This screw drives a small press and must hold its load with the motor off. 1,000 a year. Datum: the face that bears on the thrust bearing; z up.

- Thrust bearing, 8 mm bore, z 0 to 7; ball bearing 608, z 12.5 to 19.5; spacer to 24.5.
- Belt pulley, 8 mm bore, z 24.5 to 43.5, with an M3 set screw at z 40.
- Directly above it a DIN 6799 clip, size 6, on which the screw hangs when unloaded.
- Bronze nut, Tr10 × 2, 25 mm long: its top travels from z −7.5 to −52.5.
- A heat shield lies at z −77.5 when the nut is up.
- 500 N upwards thrust, about 510 N mm, 200 rpm, greased.

Holding without power rests on the thread: Tr10 × 2 has a lead angle of 4.0°, less than the friction angle of greased steel on bronze.

The thread is 67 mm long and ends at z −73.5, 4 mm above the shield. With the nut fully down, about 20 of its 25 mm are still engaged. A relief 7.4 mm in diameter, just under the thread's root, lets the tool run out. There 500 N makes 12 MPa.

A collar 16 mm in diameter and 3 mm thick carries the thrust face. Above it one 8 mm journal takes both bearings, spacer and pulley, all slid on from the top. A flat 0.5 mm deep from z 35 to 42.5 receives the set screw, and a groove at z 43.5 the clip.

It is turned from stainless 303, which cuts cleanly and does not rust where grease wears thin; the flat is milled afterwards.

The model, in CadQuery:

```python
"""Lead screw. z = 0 is the shoulder that bears on the thrust bearing."""

from math import radians, tan
import cadquery as cq

FRAME_X = 79
BRIDGE = (2 * FRAME_X, 68, 16)
SCREW_D, LEAD, THREAD_DEPTH, ROOT_W, FLANKS = 10, 2, 1.25, 0.6, 30  # Tr10 x 2, ISO 2904; it runs in PFPE grease for 250 C
THREAD_L, RELIEF, COLLAR, JOURNAL, JOURNAL_FLAT = 67, (7.4, 3.5), (16, 3), (8, 47.5), (35, 42.5)
THREAD_TOP, FLAT = COLLAR[1] + RELIEF[1], 0.5
THRUST = (19, 3.5)
PULLEY_W = 12
PULLEY_HUB = 7
SHIM = 5
GROOVE, GROOVE_Z = (6, 0.75), THRUST[1] + BRIDGE[2] + SHIM + PULLEY_W + PULLEY_HUB  # for the DIN 6799 clip that the head hangs on


def fine_helix(pitch, height, radius, factor=1000):
    """A helix drawn large and scaled down, which divides the error of its curve by the factor."""
    return cq.Wire.makeHelix(factor * pitch, factor * height, factor * radius).scale(1 / factor)


def thread_groove(body, root, crest, width, start, turns):
    """Cuts the trapezoidal thread from z = start upward; width: of the groove at its root."""
    open_r = crest + (0.1 if crest > root else -0.1)
    mouth = width + 2 * abs(open_r - root) * tan(radians(FLANKS / 2))
    turn = (
        cq.Workplane("XZ")
        .polyline([(root, -width / 2), (open_r, -mouth / 2), (open_r, mouth / 2), (root, width / 2)])
        .close()
        .sweep(fine_helix(LEAD, LEAD, root), isFrenet=True)
    )
    for k in range(-1, turns + 1):
        body = body.cut(turn.translate((0, 0, start + k * LEAD)))
    return body


tip = -THREAD_TOP - THREAD_L
screw = (
    cq.Workplane("XY", origin=(0, 0, tip))
    .circle(SCREW_D / 2).extrude(THREAD_L)
    .faces(">Z").workplane().circle(RELIEF[0] / 2).extrude(RELIEF[1])
    .faces(">Z").workplane().circle(COLLAR[0] / 2).extrude(COLLAR[1])
    .faces(">Z").workplane().circle(JOURNAL[0] / 2).extrude(JOURNAL[1])
    .faces("<Z").edges().chamfer(1.3)
    .faces(">Z").edges().chamfer(0.5)
)
screw = screw.cut(
    cq.Workplane("XY", origin=(JOURNAL[0] / 2 - FLAT, 0, JOURNAL_FLAT[0]))
    .box(JOURNAL[0], 10, JOURNAL_FLAT[1] - JOURNAL_FLAT[0], centered=(False, True, False))
)
screw = screw.cut(
    cq.Workplane("XY", origin=(0, 0, GROOVE_Z))
    .circle(JOURNAL[0]).circle(GROOVE[0] / 2).extrude(GROOVE[1])
)
screw = thread_groove(screw, SCREW_D / 2 - THREAD_DEPTH, SCREW_D / 2, ROOT_W, tip, THREAD_L // LEAD)

result = screw
```
